Design the block that a vertical lead screw moves through 50 mm to rock a percussion robot's two shoulders, ten a year, between side plates at x ±17 from the screw axis. The screw's nut (flange 22 x 3.5, body 10.2 x 10, four M3 threads on a 16 mm circle) goes in from below, with M3 x 20 screws from above. Bushes with 6 mm shanks run on guide rods at x -5.5, y -19.5 and x 5.5, y 19.5. Links, 3 mm thick with 9 mm eyes, hang at x 0, y ±27 on 4 x 25 shoulder screws with 7 x 3 heads and M3 inserts 4 mm long, and pull or push 50 N each, 125 at peak. At the bottom it lands on a plate ending at y ±25, the link screws 20.5 mm above it; a switch lever in front stands 6.3 mm above that plate, to be pressed 3 mm.

Two deep slots, a nut recess and bores in two directions at ten a year point to a print, here in PETG. It is printed top down, so the recess needs no support, and the seats are reamed afterwards.

The M3 x 20 screws pass through a 16.4 mm web over the recess and use the whole 3.5 mm of the nut's flange. Slots 3.6 mm wide hold each link in double shear, with a cheek on both sides of the pin. The guide seats stand off the centre line and so clear these slots.

At 32 mm wide the block keeps 1 mm from each side plate. The shoulder screws' heads lie in rebates 3 mm deep: 3 + 25 + 4 mm uses the full width. A step of 3.3 mm under the front edge lets the block land on the plate while it presses the lever by 3 mm.

CAD program (build123d, mm):

```python
"""Carrier. The drive piece, with its top on z = 0."""

from math import cos, radians, sin
from build123d import *

THICK_PLY = 15
LEAD_IN, SMALL_LEAD_IN = 0.5, 0.3
M3_HOLE = 3.4
PIN_D = 4
SLOT_HALF = 1.8  # half the width of a link's slot
NUT_FLANGE_D = 22
NUT_D = 10.2
NUT_CIRCLE = 16
NUT_SCREWS = [(NUT_CIRCLE / 2 * cos(radians(a)), NUT_CIRCLE / 2 * sin(radians(a))) for a in (0, 90, 180, 270)]
FOOT_TOP = 36
FOOT_Y = 25
FOOT_MIDDLE = FOOT_TOP - THICK_PLY / 2
GUIDE_AT = (5.5, 19.5)
GUIDES = [(s * GUIDE_AT[0], s * GUIDE_AT[1]) for s in (-1, 1)]  # front, then rear
GUIDE_BUSH_SEAT = 6
CARRIER_W = 32
CARRIER_L = 63
CARRIER_H = 26
CARRIER_WEB = 16.4  # above the recess that takes the nut's flange
CARRIER_PIN_Y, CARRIER_PIN_DOWN = 27, 5.5
LINK_SCREW_HEAD_D = 7
LINK_SCREW_HEAD = 3
LINK_EYE_R = 4.5
SWITCH_HOLE_DOWN = 7.3
SWITCH_Z = FOOT_MIDDLE + SWITCH_HOLE_DOWN
BLADE_L = 14.5
BLADE_RISE = 16
CURL_R = 1.3
BLADE_TOP = SWITCH_Z + BLADE_L * sin(radians(BLADE_RISE)) + CURL_R * (1 + cos(radians(BLADE_RISE)))
BLADE_PRESSED = 3  # with the carrier on its low stop; the switch trips at 1.5 and bottoms at 4
CARRIER_STEP = round(BLADE_TOP - BLADE_PRESSED - FOOT_TOP, 1)
BASE = (Align.CENTER, Align.CENTER, Align.MIN)
HUNG = (Align.CENTER, Align.CENTER, Align.MAX)


def rims(part, axis, at, diameters):
    """The circular edges of these diameters that lie in the plane at that place along the axis."""
    return [e for e in part.edges().filter_by(GeomType.CIRCLE) if any(abs(2 * e.radius - d) < 1e-3 for d in diameters) and abs(e.arc_center.dot(axis.direction) - at) < 1e-3]


with BuildPart() as carrier:
    Box(CARRIER_W, CARRIER_L, CARRIER_H, align=HUNG)
    chamfer(carrier.edges().filter_by(Axis.Z), 1)
    with Locations(*[(0, s * CARRIER_L / 2) for s in (-1, 1)]):
        Box(2 * SLOT_HALF, CARRIER_L - 2 * (CARRIER_PIN_Y - LINK_EYE_R - 0.5), CARRIER_H, align=HUNG, mode=Mode.SUBTRACT)
    Hole((NUT_D + 0.3) / 2)
    with Locations(*NUT_SCREWS):
        Hole(M3_HOLE / 2)
    with Locations((0, 0, -CARRIER_WEB)):
        Cylinder((NUT_FLANGE_D + 1) / 2, CARRIER_H, align=HUNG, mode=Mode.SUBTRACT)
    chamfer(rims(carrier, Axis.Z, -CARRIER_H, [NUT_FLANGE_D + 1]), LEAD_IN)
    with Locations(*GUIDES):
        CounterSinkHole(GUIDE_BUSH_SEAT / 2, GUIDE_BUSH_SEAT / 2 + SMALL_LEAD_IN, counter_sink_angle=90)
    # Rebates for the link screws' heads, and the step that presses the home switch
    with Locations(*[(CARRIER_W / 2, s * CARRIER_L / 2) for s in (-1, 1)]):
        Box(2 * LINK_SCREW_HEAD, CARRIER_L - 2 * CARRIER_PIN_Y + LINK_SCREW_HEAD_D + 1, CARRIER_H, align=HUNG, mode=Mode.SUBTRACT)
    with Locations((0, -CARRIER_L / 2, -CARRIER_H)):
        Box(CARRIER_W, CARRIER_L - 2 * FOOT_Y + 1, CARRIER_STEP, align=BASE, mode=Mode.SUBTRACT)
    with Locations(Plane.YZ.offset(CARRIER_W / 2 - LINK_SCREW_HEAD)), Locations(*[(s * CARRIER_PIN_Y, -CARRIER_PIN_DOWN) for s in (-1, 1)]):
        CounterSinkHole(PIN_D / 2, PIN_D / 2 + SMALL_LEAD_IN, counter_sink_angle=90)

result = carrier.part
```
